- Four to a drone, 2,000 a year.
- It holds a spray nozzle below a rotor, a little outward of its axis. Datum: the rotor's axis, at the height of the arm's axis.
- Above, it is pushed into a rubber sleeve on the rotor's axis, with a 13.4 mm bore. The sleeve's seat is 74 mm down and its mouth 110 mm down.
- The nozzle's slit collar fits a level 14 mm tube. It is 18 mm wide, centred 70 mm outward and 153 mm down.
- The open end takes a ribbed plug for a 12 mm bore.
- The nozzle weighs 46 g; a hard landing brings 14 g.
- Spray mist and fertiliser all day. The hose runs outside.

The sleeve hangs upright and the nozzle's collar lies level, so one tube with one right-angle bend joins them and needs no fitting. The collar and the plug settle 14 x 1 mm tube.

The load is small: 0.046 × 14 × 9.81 = 6.3 N at 70 mm is 0.44 N m. With a section modulus of 124 mm³ that is under 4 MPa.

The bend's radius is 35 mm, two and a half diameters. The tube is bent in temper T4, solution-treated but not yet oven-aged, and then aged to T6, since hard 6061 may crack on so tight a bend.

The upright part is straight for 44 mm: 36 in the sleeve and 8 below it, so the rubber grips a true cylinder. The level part is straight from 35 to 88 mm. The collar lies between 61 and 79, clear of the bend and of the plug. Anodising guards the tube against fertiliser.

The model, in build123d:

```python
"""Stalk. The origin is the centre of its upper end, 74 mm below the brief's datum; z points up and x outward."""

from build123d import *

STALK_D, STALK_WALL, STALK_BEND_R, STALK_TOP, STALK_Z, STALK_L = 14, 1, 35, -74, -153, 88
d = STALK_D
wall = STALK_WALL
first = STALK_TOP - STALK_Z - STALK_BEND_R
angle = 90
radius = STALK_BEND_R
last = STALK_L - STALK_BEND_R

with BuildPart() as tube:
    with BuildLine(Plane.XZ):
        Line((0, 0), (0, -first))
        bend = CenterArc((radius, -first), radius, 180, angle)
        PolarLine(bend @ 1, last, angle - 90)
    with BuildSketch():
        Circle(d / 2)
        Circle(d / 2 - wall, mode=Mode.SUBTRACT)
    sweep()

result = tube.part
```
